- Needed: 120 a year.
- What it does: stands between two rollers of a heavy-load bogie and holds a bearing for each of the two axles.
- Datum: y from the bogie's rocker pin, z from the floor.
- Axle bearings: outer rings 72 mm across and 22 wide, at y ±76.5, z 70, each pushed up with 16.6 kN.
- Rocker pin: runs in a pressed bush, 44 mm outside and 20 long, at y 0, z 124. The pin bows, so it may give this piece no support.
- Cross plates: 10 mm thick, inner faces at y ±155, with slots 21.4 wide and 40.2 high centred at z 74. They join all the webs of the bogie.
- Room: 28 mm between the roller faces, with 2 mm to stay free on each side. The deck above lies at z 158.
- The bearings must line up with those of three other webs.

I count on the cross plates alone. Each tab then carries 16.6 kN, or 21 MPa over 20 x 40 mm. Through a bearing seat only 10 mm of plate is left below and 18 above. There the bending is 16.6 kN × 83.5 mm / 16,000 mm³ = 87 MPa, which is easy for S355.

The outline is laser cut from 20 mm plate, with tabs that pass through the cross plates and are welded. The seats are bored only after welding, in line with those of the end web, because welding would pull finished seats out of line.

Each bearing seat is 18 mm deep and ends in a 2 mm lip with a 68 mm bore. The ring stands 4 mm proud on the other side, so web and bearing together take 24 of the 28 mm. A 30 mm radius hump carries the pin's bush up to z 154. A 40 mm hole between the axles saves weight and leaves 21 mm of plate to each seat.

The part in build123d (millimetres):

```python
"""Middle web, drawn flat: x is the brief's y, y is its height z above the floor, and z = 0 lies in the middle of the plate's thickness."""

import math
from build123d import *

SIDES = (-1, 1)  # left, right
LEAD_IN = 0.5  # chamfer at seats, bores and shaft ends
SLOW_MODULE = 4
AXLE_TEETH = 24
COUPLING_TEETH = 15
AXLE_Z = 70
COUPLING_Z = 55
AXLE_Y = math.sqrt((SLOW_MODULE * (AXLE_TEETH + COUPLING_TEETH) / 2) ** 2 - (AXLE_Z - COUPLING_Z) ** 2)
BEARING_D = 72
BEARING_SEAT = BEARING_D - 0.03  # N7; the rings are set with retaining compound
LIP_D, LIP_T = 68, 2  # the shoulder in each bearing's seat
WEB_T = 20
WEB_Y, WEB_BOTTOM, WEB_TOP, CROSS_T = 155, 24, 124, 10
WEB_HOLE_Z, WEB_HOLE_D = 58, 40  # lightening hole between the axles
HUMP_R = 30
TAB_H = 40
BACK_FOOT, BACK_SHOULDER, BACK_CROWN = (95, WEB_TOP, 6), (80, 154, 15), (0, 160, 200)  # corners of a raised back that only the bogie's outer web has; not used here
TAB_Z = (WEB_BOTTOM + WEB_TOP) / 2
PIVOT_Z = 124
BUSH_D = 44
DOWN = (Align.CENTER, Align.CENTER, Align.MAX)
CUT = Mode.SUBTRACT


def outline(points, plane=Plane.XY):
    """A polygon; a point (x, y, r) is a rounded corner."""
    with BuildSketch() as sketch:
        Polygon(*[p[:2] for p in points], align=None)
        for x, y, r in [p for p in points if len(p) == 3]:
            fillet(sketch.vertices().sort_by_distance((x, y, 0))[0], r)
    return plane * sketch.sketch


def rod(d, z0, z1, mode=Mode.ADD):
    with Locations((0, 0, (z0 + z1) / 2)):
        Cylinder(d / 2, abs(z1 - z0), mode=mode)


def seat(d, t, lead=LEAD_IN):
    """A bored seat with a lead-in at both ends, through a plate t thick about z = 0."""
    rod(d, -t / 2, t / 2, CUT)
    with Locations(Location((0, 0, t / 2)), Location((0, 0, -t / 2), (180, 0, 0))):
        Cone(d / 2, d / 2 + lead, lead, align=DOWN, mode=CUT)


def blind_seat(d, depth, lead=LEAD_IN):
    """A bored seat with a lead-in, down from the current locations."""
    rod(d, 0, -depth, CUT)
    Cone(d / 2, d / 2 + lead, lead, align=DOWN, mode=CUT)


AXLE_SEATS = [(s * AXLE_Y, AXLE_Z) for s in SIDES]


def web_outline(raised):
    with BuildSketch() as sketch:
        with Locations((0, TAB_Z)):
            Rectangle(2 * WEB_Y, WEB_TOP - WEB_BOTTOM)
            Rectangle(2 * (WEB_Y + CROSS_T), TAB_H)  # tabs for the cross plates
        if raised:
            half = [(WEB_Y, TAB_Z), (WEB_Y, WEB_TOP), BACK_FOOT, BACK_SHOULDER]
            add(outline([*half, BACK_CROWN, *[(-p[0], *p[1:]) for p in half[::-1]]]))
        else:
            with Locations((0, PIVOT_Z)):
                Circle(HUMP_R)
        with Locations((0, WEB_HOLE_Z)):
            Circle(WEB_HOLE_D / 2, mode=CUT)
    return sketch.sketch


lead = LEAD_IN
raised = False

with BuildPart() as web:
    extrude(web_outline(raised), WEB_T / 2, both=True)
    with Locations(*[(*at, WEB_T / 2) for at in AXLE_SEATS]):
        blind_seat(BEARING_SEAT, WEB_T - LIP_T)
        rod(LIP_D, 0, -WEB_T, CUT)
    with Locations((0, PIVOT_Z)):
        seat(BUSH_D, WEB_T, lead)

result = web.part
```
